Needed: 20,000 a year of the elastic part of a half piston, for a 25 mm air cylinder. Two face away from each other, and each seals its own chamber. Heights are from the piston's middle plane.

- It is fixed to a steel disc 23 mm across and 1.5 mm thick. The disc's hub lies on the middle plane, and its flange starts at 2 mm, after a 40° slope. Only the hubs may carry the clamp load.
- Ring magnet 24 x 19 x 2.5 mm, centred on the middle plane, to be held without rattle.
- Nut on the hub: 11.6 mm across corners.
- Flat end stop at 7.5 mm. Air must still reach the whole piston face there.
- An air opening in the bore starts at 6.55 mm; the sealing edge must stay off it with the stop squeezed by 1 mm.
- 1 to 10 bar, 491 N on the stop, knocks of 0.15 J, 500 mm/s, -10 to 60 °C.

Sealing, guiding and cushioning all call for a tough elastomer, so one polyurethane of 92 Shore A does all three. It is injection moulded over the primed disc and wraps its rim, with 0.65 mm on both faces of the flange.

The lip is about 0.7 mm thick and 25.6 mm free, so the bore presses it in by 0.3 mm all round, and chamber pressure adds to that. Its edge is at 5.3 mm, still 0.25 mm short of the air opening with the stop squeezed. Below it, a 24.8 mm face guides the piston.

The buffer ring runs from 16 to 20.6 mm. Six notches, 2 mm wide, let air across and leave about 70 mm² of flat face, so 491 N gives 7 MPa. The knock is to be tested.

An 18.8 mm hub centres the magnet and ends 0.1 mm short of the middle plane, so only steel is clamped. Six small knobs press on the magnet by 0.2 mm. The inner edge, at 12.6 mm, clears the nut.

The part in CadQuery (millimetres):

```python
"""Piston seal."""

from math import radians, tan
import cadquery as cq

DISC_D = 23
DISC_THICKNESS = 1.5  # bears a 0.15 J knock on the buffer at 10 bar
DISC_HOLE = 6.2
DISC_HUB_R = 5
DISC_STEP = 2
DISC_SLOPE = 40
DISC_BEND_R = 3
MAGNET_OD = 24
MAGNET_ID = 19
MAGNET_THICKNESS = 2.5
MAGNET_PLAY = 0.2  # on the piston's hubs
PISTON_HALF = 7.5  # middle of the piston to the top of a buffer
SKIN = 0.65  # cover on both faces of the disc's flange
DRAFT = 2
GUIDE_D = 24.8
LIP_D = 25.6  # free size of the sealing edge
LIP_ROOT_Z = 3.7
LIP_EDGE_Z = 5.3  # stays off the rear airway when the buffer is squeezed
LIP_TIP_Z = 5.6
LIP_BEVEL = 0.1  # leads the lip in, and keeps the mould's flash off its edge
LIP_THICKNESS = 0.6  # radial step from the edge to the tip's inside; makes a wall of about 0.7, which presses on the bore with about 20 N
BUFFER_ID = 16
BUFFER_OD = 20.6
BUFFER_EDGE_R = 0.4
NOTCHES = 6  # let the air across a buffer that rests on its stop
NOTCH_WIDTH = 2
NOTCH_DEPTH = 2.5
APRON_ID = 12.6  # the moulding's inner edge on the disc, clear of the nut
APRON_Z = 2.6
HUB_ID = 14.6  # the hub centres the magnet
HUB_GAP = 0.1  # to the piston's middle, so that the nut clamps metal only
HUB_OD = MAGNET_ID - MAGNET_PLAY
KNOBS = 6  # hold the magnet without play
KNOB_D = 1.6
KNOB_SQUEEZE = 0.2
KNOB_TAPER = 30


def disc_section(inner_r, outer_r):
    """Half section of the hat between two radii: hub, slope and flange, all of one thickness."""
    middle_r = DISC_BEND_R + DISC_THICKNESS / 2
    foot = DISC_HUB_R + middle_r * tan(radians(DISC_SLOPE / 2))
    brow = foot + DISC_STEP / tan(radians(DISC_SLOPE))
    shift = DISC_THICKNESS / 2 * tan(radians(DISC_SLOPE / 2))
    lower = [(inner_r, 0), (foot + shift, 0), (brow + shift, DISC_STEP), (outer_r, DISC_STEP)]
    upper = [(outer_r, DISC_STEP + DISC_THICKNESS), (brow - shift, DISC_STEP + DISC_THICKNESS), (foot - shift, DISC_THICKNESS), (inner_r, DISC_THICKNESS)]

    def corners(i):
        return cq.selectors.NearestToPointSelector((*lower[i], 0)) + cq.selectors.NearestToPointSelector((*upper[i], 0))

    return (
        cq.Sketch()
        .polygon([*lower, *upper, lower[0]])
        .vertices(corners(2)).fillet(DISC_BEND_R)
        .reset()
        .vertices(corners(1)).fillet(DISC_BEND_R + DISC_THICKNESS)
        .reset()
    )


under = DISC_STEP - SKIN
over = DISC_STEP + DISC_THICKNESS + SKIN
lean = tan(radians(DRAFT))
buffer_lean = 2 * lean * (PISTON_HALF - over)
profile = [
    # Hub
    (HUB_ID / 2, DISC_THICKNESS), (HUB_ID / 2 + lean * DISC_THICKNESS, HUB_GAP), (HUB_OD / 2 - lean * under, HUB_GAP), (HUB_OD / 2, under),
    # Guide face and lip
    (GUIDE_D / 2 - lean * (LIP_ROOT_Z - under), under), (GUIDE_D / 2, LIP_ROOT_Z), (LIP_D / 2, LIP_EDGE_Z),
    (LIP_D / 2 - LIP_BEVEL, LIP_TIP_Z), (LIP_D / 2 - LIP_THICKNESS, LIP_TIP_Z), (GUIDE_D / 2 - LIP_THICKNESS, over),
    # Buffer
    (BUFFER_OD / 2 + buffer_lean, over), (BUFFER_OD / 2, PISTON_HALF), (BUFFER_ID / 2, PISTON_HALF), (BUFFER_ID / 2 - buffer_lean, over),
    # Apron on the disc's slope
    (APRON_ID / 2 + lean * (APRON_Z - DISC_THICKNESS), APRON_Z), (APRON_ID / 2, DISC_THICKNESS),
]
section = cq.Sketch().polygon([*profile, profile[0]]).vertices(">Y").fillet(BUFFER_EDGE_R).reset()
disc = cq.Workplane("XZ").placeSketch(disc_section(DISC_HOLE / 2, DISC_D / 2)).revolve(360, (0, 0, 0), (0, 1, 0))
seal = cq.Workplane("XZ").placeSketch(section).revolve(360, (0, 0, 0), (0, 1, 0)).cut(disc)

# Air notches across the buffer
seal = (
    seal.copyWorkplane(cq.Workplane("XY", origin=(0, 0, PISTON_HALF)))
    .polarArray((BUFFER_ID + BUFFER_OD) / 4, 0, 360, NOTCHES)
    .rect((BUFFER_OD - BUFFER_ID) / 2 + NOTCH_WIDTH / 2, NOTCH_WIDTH)
    .cutBlind(-NOTCH_DEPTH, taper=DRAFT)
)

# Knobs that press on the magnet
knobs = (
    cq.Workplane("XY", origin=(0, 0, under))
    .polarArray((MAGNET_ID + MAGNET_OD) / 4, 0, 360, KNOBS)
    .circle(KNOB_D / 2)
    .extrude(MAGNET_THICKNESS / 2 - KNOB_SQUEEZE - under, taper=KNOB_TAPER)
)

result = seal.union(knobs)
```
